In a vibrating feeder bowl, wheels climb a spiral path along the wall. Some ride on top of others, and some stand on edge. This part has to throw those back into the bowl and let single flat wheels pass.

- Wheels are 40 mm in diameter and 18 mm thick, and move clockwise seen from above.
- The stainless wall has an inside radius of 230 mm. The path below is 45 mm wide and lies against it.
- The part is fixed to the wall with its underside 22 to 26 mm above the climbing path.
- Wheels must not jam against it.
- The bowl shakes by less than 1 mm at 50 Hz.

One goes into each feeder, 40 a year.

At 22 to 26 mm above the path, a flat wheel of 18 mm passes underneath. An upper wheel, or one standing 40 mm high, meets the plate's edge.

That edge must push sideways, not stop the wheel. It starts at the wall with no width and runs straight inward over 100 mm, until the plate is 41 mm wide. Because the wall curves, the edge stands at 37 degrees to it at the start and at 12 degrees at the end. Even at the steep start a wheel slides along it up to a friction of 1.2. At the edge's end an upper wheel's centre is 61 mm from the wall, well past the 45 mm path, and it drops into the bowl. The inner corner is rounded to 5 mm.

The outer edge follows the wall's radius of 230 mm, so it fits closely for welding. The plate is 3 mm thick, of stainless 304 to suit the wall, and is laser-cut flat. It needs no bend.

The part in OpenSCAD (millimetres):

```openscad
// Bowl wiper. It sweeps off a wheel that lies on another.

$fn = 96;

BOWL_R = 230;
SPIRAL_W = 45;
SPIRAL_T = 3;

TIP_R = 5;
foot = [-BOWL_R + 10, -70];
tip = [-BOWL_R + SPIRAL_W, 30];

// The wiping edge runs from the foot to the rounded tip.
slope = atan2(tip.y - foot.y, tip.x - foot.x);
tip_centre = tip - [TIP_R / tan(slope / 2), TIP_R];

function arc(centre, r, from, to, steps = 32) =
    [for (i = [0:steps])
        let (a = from + (to - from) * i / steps)
        centre + r * [cos(a), sin(a)]];

module outline() {
    polygon(concat(
        [[-BOWL_R - 10, foot.y], foot],
        arc(tip_centre, TIP_R, slope - 90, 90),
        [[-BOWL_R - 10, tip.y]]
    ));
}

linear_extrude(SPIRAL_T)
    intersection() {
        circle(BOWL_R, $fn = 720);
        outline();
    }
```
